An optical encoder on a motor's tail needs its lamp and its circuit board held true to a spinning glass disc. Heights start at the floor of a 48 mm recess, 2 mm deep, in the aluminium shield; M3 threads wait in the face around it, on a 64 mm circle at 0° and 170°. The disc, 26 mm across, turns between 9.5 and 10.5 mm on a hub that is 13.5 mm wide below 8.5 mm. The 48 mm board's underside belongs at 12.5 mm. On a 42 mm circle it has holes for 2.2 mm tapping screws at 30°, 150° and 270°, and 1.6 mm locating holes at 60° and 205°. The lamp, a TO-46 can 4.7 mm wide and 4.5 mm high with a 5.5 mm flange, shines on the disc 10.9 mm from the axis at 90°, and its leads go up to the board. 10,000 a year.

Lamp and board sit on one moulding, so their alignment comes from a single tool. It is a cup of PBT-GF30 with 1.6 mm walls, 12.5 mm high to the board.

The cup is 47.6 mm across, loose in its recess, but six small ribs measure 48.08 mm over their tips. They crush as it goes in and centre it without play. Two feet follow the threads at 0° and 170°, so it can't be fitted turned round.

A floor between 3.6 and 5.2 mm carries the lamp. Its 14.6 mm hole clears the hub by 0.55 mm. The lamp enters from below up to its flange and ends 1.3 mm short of the disc; a hole beside it lets the leads up. Two 1.56 mm pegs place the board, and three posts with 1.8 mm holes take its screws.

The model, in build123d:

```python
"""Encoder carrier."""

import math
from build123d import *

CLEARANCE = {3: 3.4, 4: 4.5, 5: 5.5}
ENCODER_D, ENCODER_SUNK, ENCODER_H, ENCODER_WALL = 48, 2, 12.5, 1.6
ENCODER_FLOOR, ENCODER_BORE = 3.6, 14.6
ENCODER_PLAY, CRUSH_RIBS, CRUSH_RIB_D, CRUSH_FIT = 0.4, 6, 1.2, 0.08  # the ribs centre the carrier in its recess, without play
FOOT_CIRCLE = 64
FOOT_ANGLES = (0, 170)
FOOT_W = 8
FOOT_T = 2.5
POST_CIRCLE = 42
POST_D = 4.8
POST_HOLE = 1.8
POST_DEPTH = 6.5
PEG_ANGLES = (60, 205)
PEG_D = 1.56
PEG_L = 2.4
PEG_POST_D = 3.4
CODE_TRACK_R = 10.9
LAMP_D = 4.7
LAMP_FLANGE = (5.5, 0.4)
LAMP_TAB = (1, 3.8)
LAMP_PLAY, LAMP_TAB_TURN, LAMP_SUNK, LAMP_BOSS_D, LAMP_BOSS_H, LAMP_LEAD_R, LAMP_WAY_D = 0.4, 45, 0.5, 6.8, 3.6, 19.5, 4.4  # play: round flange and tab
UP, DOWN = (Align.CENTER, Align.CENTER, Align.MIN), (Align.CENTER, Align.CENTER, Align.MAX)


def polar(radius, angle):
    return (radius * math.cos(math.radians(angle)), radius * math.sin(math.radians(angle)))


def around(circle, count, start=0):
    return [polar(circle / 2, start + 360 * k / count) for k in range(count)]


def lean(height, angle):
    return height * math.tan(math.radians(angle))


POSTS, PEGS = around(POST_CIRCLE, 3, 30), [polar(POST_CIRCLE / 2, a) for a in PEG_ANGLES]
FEET = [polar(FOOT_CIRCLE / 2, a) for a in FOOT_ANGLES]


def outline(points, plane=Plane.XY):
    """A closed outline; a third number rounds that corner."""
    with BuildSketch(plane) as sketch:
        with BuildLine():
            Polyline(*[p[:2] for p in points], close=True)
        make_face()
        for x, y, radius in (p for p in points if len(p) == 3):
            fillet(sketch.vertices().sort_by_distance((x, y, 0))[0], radius)
    return sketch.sketch


def half_section(points):
    """Points (radius, z), to be revolved about Z."""
    return outline(points, Plane.XZ)


def lamp_base(play=0):
    """A TO-46's flange and index tab."""
    with BuildSketch() as base:
        Circle((LAMP_FLANGE[0] + play) / 2)
        Rectangle(LAMP_TAB[1] + play, LAMP_TAB[0] + play, rotation=LAMP_TAB_TURN, align=(Align.MIN, Align.CENTER))
    return base.sketch


r, floor_top = (ENCODER_D - ENCODER_PLAY) / 2, ENCODER_FLOOR + ENCODER_WALL
inner, seat = r - ENCODER_WALL, Pos(0, CODE_TRACK_R, ENCODER_FLOOR) * lamp_base(LAMP_PLAY)
with BuildPart() as carrier:
    revolve(half_section([
        (inner, 0), (r, 0), (r, ENCODER_SUNK), (r - lean(ENCODER_H, 1), ENCODER_H), (inner, ENCODER_H), (inner - lean(ENCODER_H - floor_top, 1), floor_top),
        (ENCODER_BORE / 2, floor_top), (ENCODER_BORE / 2, ENCODER_FLOOR), (inner - lean(ENCODER_FLOOR, 1), ENCODER_FLOOR)]), Axis.Z)
    with PolarLocations((ENCODER_D + CRUSH_FIT - CRUSH_RIB_D) / 2, CRUSH_RIBS, 30):
        Cylinder(CRUSH_RIB_D / 2, ENCODER_SUNK, align=UP)
    with BuildSketch(Plane.XY.offset(ENCODER_SUNK)):  # feet
        for angle in FOOT_ANGLES:
            with Locations(polar(FOOT_CIRCLE / 4, angle)):
                SlotCenterToCenter(FOOT_CIRCLE / 2, FOOT_W, rotation=angle)
        Circle(r - ENCODER_WALL / 2, mode=Mode.SUBTRACT)
        with Locations(*FEET):
            Circle(CLEARANCE[3] / 2, mode=Mode.SUBTRACT)
    extrude(amount=FOOT_T)
    with BuildSketch(Plane.XY.offset(ENCODER_H)):  # posts for the board's screws and pegs
        with Locations(*POSTS):
            Circle(POST_D / 2)
        with Locations(*PEGS):
            Circle(PEG_POST_D / 2)
    extrude(amount=floor_top - ENCODER_H, taper=-1)
    with Locations(*[(x, y, ENCODER_H) for x, y in PEGS]):
        Cylinder(PEG_D / 2, PEG_L, align=UP)
    chamfer(carrier.edges().group_by(Axis.Z)[-1], 0.4)
    with Locations(*[(x, y, ENCODER_H) for x, y in POSTS]):
        Cylinder(POST_HOLE / 2, POST_DEPTH, align=DOWN, mode=Mode.SUBTRACT)
    with Locations((0, CODE_TRACK_R, ENCODER_FLOOR)):  # the lamp goes in from below, lens first, up to its flange
        Cone(LAMP_BOSS_D / 2, LAMP_BOSS_D / 2 - lean(LAMP_BOSS_H, 1), LAMP_BOSS_H, align=UP)
        Cylinder((LAMP_D + 0.1) / 2, LAMP_BOSS_H, align=UP, mode=Mode.SUBTRACT)
    extrude(seat, amount=LAMP_SUNK, dir=(0, 0, 1), mode=Mode.SUBTRACT)
    with Locations((0, LAMP_LEAD_R, ENCODER_FLOOR)):  # way for the lamp's leads
        Cylinder(LAMP_WAY_D / 2, ENCODER_WALL, align=UP, mode=Mode.SUBTRACT)

result = carrier.part
```
